The telescopic support under a server's cable arm ends in a clip that plugs into the rail. 100,000 a year. It must work on the left or right rail, so it turns 180° on its bracket.

From the tongue's tip, with z = 0 the button's face: the rail seat takes a tongue 27 × 1.2 mm, then from x = 13 to 25 a body 32 mm high. A 0.5 mm latch spring is riveted on z = 0 at x = 30, y = ±10.9; its 15 mm wide head starts at x = 6 and sinks about 2.5 mm when its button, centred on x = 19, is pressed. The button is pegged through the spring, and at x = 19 a peg's head stands 0.6 mm out below it. The button needs a stop.

The turning axis is at x = 74, with a 4 mm rivet fast in your part. The bracket is a plate from z = 1.8 to 3.0. Above the axis it is round, with 17.5 mm radius; below, its sides go straight down. A lock leaf, riveted behind you at x = 48, y = ±7, sends a tooth 6.4 mm wide through at x = 86. Load: up to 18 N down, 100 N pull.

One piece of 1.2 mm galvanised steel, the seat's thickness, does the whole job. It comes from a progressive die, and the tongue's tip is coined there to a 2 mm bevel on both faces.

The body is a channel 32 mm high, and the whole clip is 107 mm long. Its 6.5 mm flanges point away from the bracket, so the face toward it stays flat and can turn. A window 30 × 16.4 mm lets the latch sink, and a tab bent back into it at 8° stops the button.

At the rear a hook 13 mm wide passes round the bracket's rim with 0.7 mm clearance, but only 0.2 mm at the plate's far edge, where the hook's bend begins, and reaches 5.5 mm in behind the plate. It keeps clip and plate together beyond the rivet. It slides over the round upper half and meets the straight sides below, which ends the turn about 3° past each working position.

A 4 × 7 mm window passes the lock's tooth. Rivet holes are 2.6 mm, and the axis hole is 4.1 mm.

CAD program (FreeCAD, mm):

```python
"""Support clip."""

import FreeCAD as App
import Part
from FreeCAD import Vector
from math import cos, radians, sin, tan

SHEET, BEND = 1.2, 1.0  # galvanised sheet, inside radius
CORNER = SHEET + BEND
PIN_D = 4
PIN_HOLE = PIN_D + 0.1
LINK_H = 32
NOSE_L, NOSE_W, NOSE_R, LEAD_IN = 13, 27, 2, (2, 0.35)
CLIP_FLANGE = 6.5
WINDOW, WINDOW_X, WINDOW_R = (30, 16.4), 20, 2
BACKING_X, BACKING_L, BACKING_W, BACKING_DROP = 33.5, 15, 12, 8  # a tab behind the button ends its travel
RIVET_HOLE = 2.6
LATCH_RIVETS = [(30, 10.9), (30, -10.9)]
SWIVEL_X, SUPPORT_CLIP_L = 74, 107
UPRIGHT_R = 17.5
HOOK_X, HOOK_TIP, HOOK_W, HOOK_GAP, NOTCH_W = SWIVEL_X + UPRIGHT_R + 0.7, 86, 13, 3.3, 20
LOCK_RIVETS = [(48, 7), (48, -7)]
TOOTH_R = 12
TOOTH_WINDOW = (4, 7)
TOOTH_WINDOW_X = SWIVEL_X + TOOTH_R + 0.5


def polar(r, angle, about=(0, 0)):
    return about[0] + r * cos(radians(angle)), about[1] + r * sin(radians(angle))


def prism(to_space, along, start, *steps):
    """A closed outline, extruded; a step is the next point, or a pair of points for an arc."""
    edges = []
    here = to_space(*start)
    for step in steps + (start,):
        if isinstance(step[0], tuple):
            middle, end = to_space(*step[0]), to_space(*step[1])
            edges.append(Part.Arc(here, middle, end).toShape())
        else:
            end = to_space(*step)
            edges.append(Part.makeLine(here, end))
        here = end
    return Part.Face(Part.Wire(edges)).extrude(along)


def side_prism(width, start, *steps):
    """A prism with its outline in x and z, centred on y = 0."""
    return prism(lambda x, z: Vector(x, -width / 2, z), Vector(0, width, 0), start, *steps)


def upright_edges(shape):
    return [e for e in shape.Edges if e.BoundBox.ZLength > SHEET / 2]


def hole(x, y, diameter):
    return Part.makeCylinder(diameter / 2, 2 * SHEET, Vector(x, y, -1.5 * SHEET))


def slot(x, y, width):
    """A cutter from x to beyond the end of the clip, centred at y."""
    return Part.makeBox(SUPPORT_CLIP_L, width, 2 * SHEET, Vector(x, y - width / 2, -1.5 * SHEET))


def window(x, size, radius):
    """A cutter for a window with rounded corners, centred at x."""
    length, width = size
    box = Part.makeBox(length, width, 2 * SHEET, Vector(x - length / 2, -width / 2, -1.5 * SHEET))
    return box.makeFillet(radius, upright_edges(box))


def clip_web(end):
    """The flat of a clip's web, with the nose, the window and the latch's rivet holes."""
    shoulder_w = LINK_H - 2 * CORNER
    shoulder = Part.makeBox(end - NOSE_L, shoulder_w, SHEET, Vector(NOSE_L, -shoulder_w / 2, -SHEET))
    nose = Part.makeBox(end, NOSE_W, SHEET, Vector(0, -NOSE_W / 2, -SHEET))
    nose = nose.makeFillet(NOSE_R, [e for e in upright_edges(nose) if e.CenterOfMass.x < end / 2])
    cutters = [window(WINDOW_X, WINDOW, WINDOW_R)]
    cutters += [hole(x, y, RIVET_HOLE) for x, y in LATCH_RIVETS]
    return nose.fuse(shoulder).removeSplitter().cut(cutters)


def lead_in():
    """What is taken off both faces of a nose, so that it finds its seat."""
    return [
        side_prism(2 * NOSE_W, (0, 0), (0, -LEAD_IN[1]), (LEAD_IN[0], 0)),
        side_prism(2 * NOSE_W, (0, -SHEET), (LEAD_IN[0], -SHEET), (0, LEAD_IN[1] - SHEET)),
    ]


def clip_flanges(end, tip):
    """A clip's two flanges, from the shoulder of its nose to its end; they reach to z = tip."""
    y = LINK_H / 2
    centre = (y - CORNER, -CORNER)
    flange = prism(
        lambda y, z: Vector(NOSE_L, y, z),
        Vector(end - NOSE_L, 0, 0),
        (y - CORNER, 0),
        (polar(CORNER, 45, centre), (y, -CORNER)),
        (y, tip),
        (y - SHEET, tip),
        (y - SHEET, -CORNER),
        (polar(BEND, 45, centre), (y - CORNER, -SHEET)),
    )
    return [flange, flange.mirror(Vector(0, 0, 0), Vector(0, 1, 0))]


def backing_tab():
    start = WINDOW_X + WINDOW[0] / 2 + 0.5
    bend_x = BACKING_X + (BEND + SHEET / 2) * tan(radians(BACKING_DROP / 2))
    centre = (bend_x, -CORNER)
    tip = polar(BACKING_L, 180 + BACKING_DROP, (BACKING_X, -SHEET / 2))
    across = 90 + BACKING_DROP
    halfway = 90 + BACKING_DROP / 2
    return side_prism(
        BACKING_W,
        (start, 0),
        (bend_x, 0),
        (polar(CORNER, halfway, centre), polar(CORNER, across, centre)),
        polar(SHEET / 2, across, tip),
        polar(-SHEET / 2, across, tip),
        polar(BEND, across, centre),
        (polar(BEND, halfway, centre), (bend_x, -SHEET)),
        (start, -SHEET),
    )


def support_clip_web():
    y = (NOTCH_W + HOOK_W) / 4
    cutters = [hole(x, y_rivet, RIVET_HOLE) for x, y_rivet in LOCK_RIVETS]
    cutters += [
        hole(SWIVEL_X, 0, PIN_HOLE),
        window(TOOTH_WINDOW_X, TOOTH_WINDOW, 0.6),
        slot(HOOK_X - BEND - SHEET, y, (NOTCH_W - HOOK_W) / 2),
        slot(HOOK_X - BEND - SHEET, -y, (NOTCH_W - HOOK_W) / 2),
        slot(HOOK_X - BEND, 0, NOTCH_W),
    ]
    return clip_web(SUPPORT_CLIP_L).cut(cutters)


def hook():
    """The hook reaches round the upright's rim and ends the swivel's turn."""
    bend_x, outside, top = HOOK_X - BEND, HOOK_X + SHEET, HOOK_GAP + SHEET
    lower, upper = (bend_x, BEND), (bend_x, HOOK_GAP - BEND)
    return side_prism(
        HOOK_W,
        (bend_x - 0.5, -SHEET),
        (bend_x, -SHEET),
        (polar(CORNER, -45, lower), (outside, BEND)),
        (outside, HOOK_GAP - BEND),
        (polar(CORNER, 45, upper), (bend_x, top)),
        (HOOK_TIP, top),
        (HOOK_TIP, HOOK_GAP),
        (bend_x, HOOK_GAP),
        (polar(BEND, 45, upper), (HOOK_X, HOOK_GAP - BEND)),
        (HOOK_X, BEND),
        (polar(BEND, -45, lower), (bend_x, 0)),
        (bend_x - 0.5, 0),
    )


web = support_clip_web().cut(lead_in())
flanges = clip_flanges(SUPPORT_CLIP_L, -CLIP_FLANGE)
result = web.multiFuse(flanges + [backing_tab(), hook()]).removeSplitter()
Part.show(result)
```
